Inside a loader's case-drain nipple, a spring-loaded valve slides 16 mm. Design the piece behind it that guides its pin, backs its spring and stops its stroke, while drain oil flows through.

Taking the nipple's face as zero, with depths in mm:

- The nipple's bore is 16. A 1 mm internal circlip has its front face at 45.5 and holds this piece in.
- The valve's pin is 3.85 across. It ends at 39 when shut and at 55 when open, so it must pass through. Its shoulder, 6.2 across, must be stopped at 34.
- The spring is 13.6 outside, 11.2 inside, 40 free and 1.85 N/mm. The valve's end of it sits at 12.5 when shut. It should press with about 20 N then, and must stay longer than 9.6 when open.

A hose pushed home by hand can load the stop with 250 N. The open valve passes oil through 43 mm², at up to 10 bar. Plan for 4,000 a year.

One small turned piece serves as guide, spring seat and stop. C45 bar suits it, since loads are light. The guide bore is reamed, and the flow holes are drilled in a jig.

- **Post:** 6.2 mm across, with its end at 34 mm deep to meet the valve's shoulder. The contact ring inside its chamfer is 14 mm², so 250 N gives 18 MPa.
- **Guide bore:** 4 mm across and 11.5 mm long, open behind so that the pin can pass through.
- **Disc:** 15.92 mm across and 4.5 mm thick, resting on the circlip. Its front at 41 mm leaves the spring 28.5 mm long when shut, for 11.5 × 1.85 = 21 N, and 12.5 mm when open.
- **Flow holes:** six of 3.8 mm on a 10.4 mm circle, 68 mm² in all. That exceeds the valve's 43 mm² because the spring's end and the circlip cover part of them. The spring bears on the webs between the holes.

CAD program (FreeCAD, mm):

```python
"""Retainer. z = 0 is the post's end, 34 mm deep in the nipple; z rises toward the nipple's face."""

import math

import FreeCAD as App
import Part
from FreeCAD import Vector

PLAY = 0.08
BREAK = 0.3
NIPPLE_BORE = 16
GUIDE_BORE = 4
GUIDE_D = 6.2
GUIDE_FRONT = 0
RETAINER_FRONT, RETAINER_BACK = -7, -11.5
RETAINER_HOLE_D, RETAINER_CIRCLE, RETAINER_HOLES = 3.8, 10.4, 6


def turned(*outline):
    """Revolves an outline of (diameter, z) corners about z; a third number chamfers that corner."""
    corners = [Vector(d / 2, 0, z) for d, z, *_ in outline]
    points = []
    for i, corner in enumerate(corners):
        if len(outline[i]) == 3:
            size = outline[i][2]
            for neighbour in (corners[i - 1], corners[(i + 1) % len(corners)]):
                direction = (neighbour - corner).normalize()
                points.append(corner + direction * size)
        else:
            points.append(corner)
    section = Part.Face(Part.makePolygon(points + [points[0]]))
    return section.revolve(Vector(0, 0, 0), Vector(0, 0, 1), 360)


def flow_holes(d, circle, count):
    holes = []
    for i in range(count):
        angle = math.radians(180 / count + i * 360 / count)
        base = Vector(circle / 2 * math.cos(angle), circle / 2 * math.sin(angle), RETAINER_BACK - 1)
        holes.append(Part.makeCylinder(d / 2, RETAINER_FRONT - RETAINER_BACK + 2, base))
    return holes


d = NIPPLE_BORE - PLAY
part = turned((GUIDE_BORE, GUIDE_FRONT), (GUIDE_D, GUIDE_FRONT, 0.2), (GUIDE_D, RETAINER_FRONT),
              (d, RETAINER_FRONT, BREAK), (d, RETAINER_BACK, BREAK), (GUIDE_BORE, RETAINER_BACK))
part = part.cut(flow_holes(RETAINER_HOLE_D, RETAINER_CIRCLE, RETAINER_HOLES))

result = part
Part.show(result)
```
